This piece joins the robot's turning head to its pan shaft. Origin on the pan axis, y rearward.

Below:
- shaft flange, 44 across, with a 19.9 pilot 3 high and three M4 threads on a 34 circle at −10°, 110° and 230°
- head bowl, M4 threads at (±98, 6), 5 mm pegs at (±98, 18), 231 free across

Above:
- crown, M4 threads at (±82, −12) and (±50, 66), screwed from below
- two camera cheeks, M4 threads and 3 mm locators in their feet: a round hole in front, and behind it a slot 4 long in y. At x 32.75: threads y −93 and −13, locators −83 and −23. At x −32.75: threads −93 and −52, locators −83 and −62. They must return to the same place after service.
- lens posts, 4.5 holes at (±80.1, −31.2) and (±67.1, −53.8)
- camera hub, 3.4 holes at (0, 58) and (0, 94)

Load: 25 N of weight, 40 N of push. Indoors; 40 a year.

So many parts meet here in one plane that a flat disc is the natural shape. It is laser-cut from 4.76 mm 6061-T6, then drilled, tapped and reamed. At 216 mm across it drops into the bowl with 7 mm to spare all round.

The shaft's pilot enters a 20.2 mm hole and only centres the plate roughly; three screws hold it.

The camera's cheeks need better. Four holes are reamed to 2.98 mm for pressed 3 mm dowels, which stand up into the cheeks' feet, so a cheek can come off and go back without setting the shafts in line again.

The lens posts and hub are screwed from above into M4 and M3 threads in the plate. Shaft, cheeks, crown and bowl have threads of their own, so they get 4.5 mm clearance holes, and the bowl's pegs get 5.4 mm. Three rounded openings, one in front and one at each side, complete the plate.

CAD program (OpenSCAD, mm):

```openscad
// Head plate.

$fn = 96;

TILT_AHEAD = 85;  // the camera's tilt axis, which the cheeks carry, lies so far ahead of the pan axis
CLEAR_4 = 4.5;  // clearance hole
SIDE_LENS_ANGLE = 60;
SIDES = [-1, 1];

function polar(radius, angle) = [radius * cos(angle), radius * sin(angle)];

function circle_of(diameter, count, start = 0) =
    [for (k = [0 : count - 1]) polar(diameter / 2, start + 360 * k / count)];

function both_sides(points) = [for (side = SIDES, p = points) [side * p[0], p[1]]];

PIN_D = 3;
EAR = 8;
CAMERA_HUB_L = 28;
CAMERA_HUB_MIDDLE = [0, 76];
HEAD_PLATE_T = 4.76;
HEAD_PLATE_D = 216;
HEAD_PLATE_SLOTS = [[36, 50, [0, -68]], [36, 40, [-66, 24]], [36, 40, [66, 24]]];
PAN_PILOT = 19.9;
PAN_BOLTS = circle_of(34, 3, -10);
CHEEK_X = 28;
CHEEK_T = 9.5;
MOTOR_CHEEK_FEET = [-8, 72];
IDLE_CHEEK_FEET = [-8, 33];
DOWEL_IN = 10;
DOWEL_TIGHT = PIN_D - 0.02;
COLUMNS = both_sides([[82, -12], [50, 66]]);
BOWL_SCREWS = both_sides([[98, 6]]);  // the bowl hangs on the head plate before the crown goes on
BOWL_PEGS = both_sides([[98, 18]]);
PEG_D = 5;
LENS_POST_R = 96;
LENS_POST_SCREWS = [[-11, 13], [-11, -13]];

function dowels(feet) = [feet[0] + DOWEL_IN, feet[1] - DOWEL_IN];

function cheek_points(side, feet) =
    [for (y = feet) [side * (CHEEK_X + CHEEK_T / 2), y - TILT_AHEAD]];

CAMERA_SCREWS = [for (s = SIDES) CAMERA_HUB_MIDDLE + [0, s * (CAMERA_HUB_L + EAR) / 2]];
CHEEK_SCREWS = concat(cheek_points(-1, IDLE_CHEEK_FEET), cheek_points(1, MOTOR_CHEEK_FEET));
CHEEK_DOWELS = concat(cheek_points(-1, dowels(IDLE_CHEEK_FEET)), cheek_points(1, dowels(MOTOR_CHEEK_FEET)));

function slot_radius(w, l) = min(w, l, 16) / 2 - 0.5;

module slots(windows) {
    for (window = windows) {
        w = window[0];
        l = window[1];
        r = slot_radius(w, l);
        translate(window[2])
            offset(r = r)
                square([w - 2 * r, l - 2 * r], center = true);
    }
}

module through(points, diameter) {
    for (p = points)
        translate(p)
            circle(d = diameter);
}

linear_extrude(HEAD_PLATE_T)
    difference() {
        circle(d = HEAD_PLATE_D, $fn = 360);
        slots(HEAD_PLATE_SLOTS);
        through([[0, 0]], PAN_PILOT + 0.3);
        through(concat(PAN_BOLTS, COLUMNS, CHEEK_SCREWS, BOWL_SCREWS), CLEAR_4);
        through(BOWL_PEGS, PEG_D + 0.4);
        through(CHEEK_DOWELS, DOWEL_TIGHT);

        // tapped holes
        through(CAMERA_SCREWS, 3);
        for (s = SIDES)
            rotate(s * SIDE_LENS_ANGLE - 90)
                translate([LENS_POST_R, 0])
                    through(LENS_POST_SCREWS, 4);
    }
```
